- Job: holds the body end of a suspension link under a test rover's floor. The link carries drive and braking forces.
- Datum: centre of the link's ball joint. x runs along the vehicle, y outward, z up.
- Ball: bore 8 mm along y, 22 mm wide, so its outer face lies at y = 11. Its bolt comes from the inner side.
- Floor: a flat 3 mm aluminium sheet with its underside at z = 15. It has two 5.5 mm holes at x = ±9, y = 17, reached from above.
- Load: 620 N along x, either way, at the ball's centre.
- Stones pass below: stay above z = −20.
- Sand, dust and sun.
- 8 a year.

The lug has to bring 620 N from a ball up to a floor only 15 mm above it, with the ball standing to one side. At eight a year I mill it from 12 mm 6061-T6 plate.

The plate stands beside the ball, from y = 11 to 23, which puts the floor holes at its mid-thickness. An M8 thread goes right through, so the ball's bolt needs no nut on the outside. Two M5 threads, 10 deep, enter the top edge at x = ±9. Their drills stop with 3.4 mm of metal left to the M8 thread.

The foot is 32 wide. The pull tips the lug with 620 x 15 = 9.3 N m; over the 25 mm from the far screw to the foot's edge, that is about 370 N, little for an M5. The ball also stands 17 mm to the side of the screws, so the pull twists the foot on the floor with 620 x 17 = 10.5 N m. Over the 18 mm between the screws that is 585 N across each, and 660 N together with its half of the pull. Tightened to 5 kN, a screw grips with about 750 N at a friction of 0.15: the foot stays put, but with little to spare, so both screws must be tightened fully. Below the bolt 7 mm of metal remains, and the lower corners are rounded to 6 mm. The lowest point is z = −11.

CAD program (OpenSCAD, mm):

```openscad
/*
Link lug, drawn lying on its outer face.

x is the brief's x, y is the brief's z, and z runs inward from the outer face, which is the brief's y = 23.
*/

$fn = 96;

TRAY_Z = 277;
LUG_T = 12;
LINK_LUG_SCREW_X = [150, 168];
LOWER_LINK_X = 159;
LOWER_LINK_Z = 262;
LINK_LUG_DROP = TRAY_Z - LOWER_LINK_Z;

LINK_TAP = 8;
FOOT_TAP = 5;
FOOT_PITCH = 0.8;
FOOT_DRILL = 4.2;
FOOT_DEPTH = 10;

eps = 0.01;

// A blind tapped hole that runs along +z from its mouth at the origin.
module blind_tapped(size, pitch, drill, depth) {
    r = drill / 2;
    deep = depth + 3 * pitch;  // the drill's full diameter goes three pitches past the thread
    point = deep + r * tan(31);
    rotate_extrude()
        polygon([
            [0, -eps], [size / 2, -eps], [size / 2, depth],
            [r, depth], [r, deep], [0, point]
        ]);
}

module outline() {
    hull()
        for (side = [-1, 1]) {
            translate([side * 10, -5]) circle(r = 6);
            translate([side * 15, LINK_LUG_DROP - 1]) circle(r = 1);
        }
}

module link_lug() {
    difference() {
        linear_extrude(height = LUG_T) outline();

        translate([0, 0, -eps])
            cylinder(d = LINK_TAP, h = LUG_T + 2 * eps);

        for (x = LINK_LUG_SCREW_X)
            translate([x - LOWER_LINK_X, LINK_LUG_DROP, LUG_T / 2])
                rotate([90, 0, 0])
                    blind_tapped(FOOT_TAP, FOOT_PITCH, FOOT_DRILL, FOOT_DEPTH);
    }
}

link_lug();
```
